Mechanics look at a gearbox's teeth through a 40 mm hole in its lid, and this piece keeps the hole shut in between. Round the hole lies a machined seat of about 65 × 85 mm with four M6 threads, 21 mm to each side of the hole's centre along the short way and 31 mm along the long way. A paper gasket, 0.5 mm thick, goes between. There is no pressure inside, only splashed oil; outside there are rain, mud and the odd boot. The need is 200 a year.

With no pressure to hold, a flat plate is enough, and at 200 a year laser cutting makes it without tools. S355 takes a boot without denting.

The plate is 60 × 80 mm, about 2 mm inside the seat's edge all round, so it never overhangs. It leaves at least 10 mm of land round the 40 mm hole for the gasket. The corners have an 8 mm radius.

It is 4 mm thick. The longest way between two neighbouring bolts is 62 mm, about 15 times that, so the plate stays flat enough to press the paper between them.

The four holes are 6.6 mm, an easy fit for M6, and their edges stay 5.7 mm from the plate's. As the pattern is symmetrical, the plate fits either way up and either way round.

CAD program (FreeCAD, mm):

```python
"""Inspection plate. The centre of the lid's hole is at x = 107, y = -7 (HATCH); x runs the short way, y the long way, and z up from the gasket."""

import FreeCAD as App
import Part
from FreeCAD import Vector

HATCH = (107, -7)
HATCH_SIZE = (60, 80, 4)
HATCH_BOLTS = [(HATCH[0] + u, HATCH[1] + v) for u in (-21, 21) for v in (-31, 31)]


def holes(points, d, depth):
    return [Part.makeCylinder(d / 2, depth, Vector(x, y, 0)) for x, y in points]


def hatch():
    (x, y), u, v = HATCH, HATCH_SIZE[0] / 2, HATCH_SIZE[1] / 2
    piece = Part.makeBox(*HATCH_SIZE, Vector(x - u, y - v, 0))
    corners = [e for e in piece.Edges if e.BoundBox.ZLength > HATCH_SIZE[2] / 2]
    return piece.makeFillet(8, corners)


result = hatch().cut(holes(HATCH_BOLTS, 6.6, HATCH_SIZE[2]))
Part.show(result)
```
